- Links an air cylinder's rod to a sliding carriage. The carriage has its own guide and can shift up to 0.9 mm vertically, so the link must pull and push without forcing rod or guide sideways.
- Rod end: M16 × 1.5, 32 mm long, of which a lock nut takes 8 mm. The joint is tightened with spanners before the carriage goes on.
- Carriage: a rear wall 10 mm thick with a 24 mm wide slot, and behind it a cavity 35 mm wide and 9 mm deep. Both are open below and end in a roof 17.5 mm above the rod's axis. The carriage is lowered over this part.
- Pull: 1,155 N.
- Quantity: 1,500 a year.

The carriage's slot and cavity call for a T-shaped end: a neck in the slot and a head behind the wall. I turn it from 32 mm bar in aluminium 6061-T6 and mill two flats for the neck.

The neck is 10.5 mm long for the 10 mm wall, and 22 mm across its flats for the 24 mm slot. That leaves 0.5 mm of end play and 1 mm to each side. The same flats take the spanner when the lock nut is tightened. The head is 8 mm thick and has 1.5 mm free above it, more than the carriage's 0.9 mm shift.

The head bears on two segments of about 58 mm² each, so 1,155 N gives 10 MPa. The body is 27 mm long and threaded throughout; the rod fills 24 mm of that, 1.5 times its diameter. A 14.5 mm bore continues through neck and head.

The part in OpenSCAD (millimetres):

```openscad
// Coupling. Along z: the rod screws in at z = -COUPLING_L, neck and head lie in the carriage beyond z = 0.

$fn = 96;

EDGE = 1; // chamfer of the turned pieces
ROD_THREAD = 16;
ROD_PITCH = 1.5;
COUPLING_D = 32;
COUPLING_L = 27;
COUPLING_DEPTH = 27;
COUPLING_FLATS = 22; // the flats take a spanner, and lie in the carriage's fork
COUPLING_HEAD = 8;
FORK_T = 10;
END_PLAY = 0.5;
NECK_L = FORK_T + END_PLAY;

module flats() {
    for (side = [-1, 1])
        translate([0, side * (COUPLING_FLATS + COUPLING_D) / 2, NECK_L / 2])
            cube([COUPLING_D, COUPLING_D, NECK_L], center = true);
}

module turned() {
    r = COUPLING_D / 2;
    r_thread = ROD_THREAD / 2;
    r_core = (ROD_THREAD - ROD_PITCH) / 2;
    bottom = -COUPLING_L;
    top = NECK_L + COUPLING_HEAD;

    rotate_extrude()
        polygon([
            [r_thread, bottom],
            [r - EDGE, bottom],
            [r, bottom + EDGE],
            [r, top - EDGE],
            [r - EDGE, top],
            [r_core, top],
            [r_core, bottom + COUPLING_DEPTH],
            [r_thread, bottom + COUPLING_DEPTH]
        ]);
}

module coupling() {
    difference() {
        turned();
        flats();
    }
}

coupling();
```
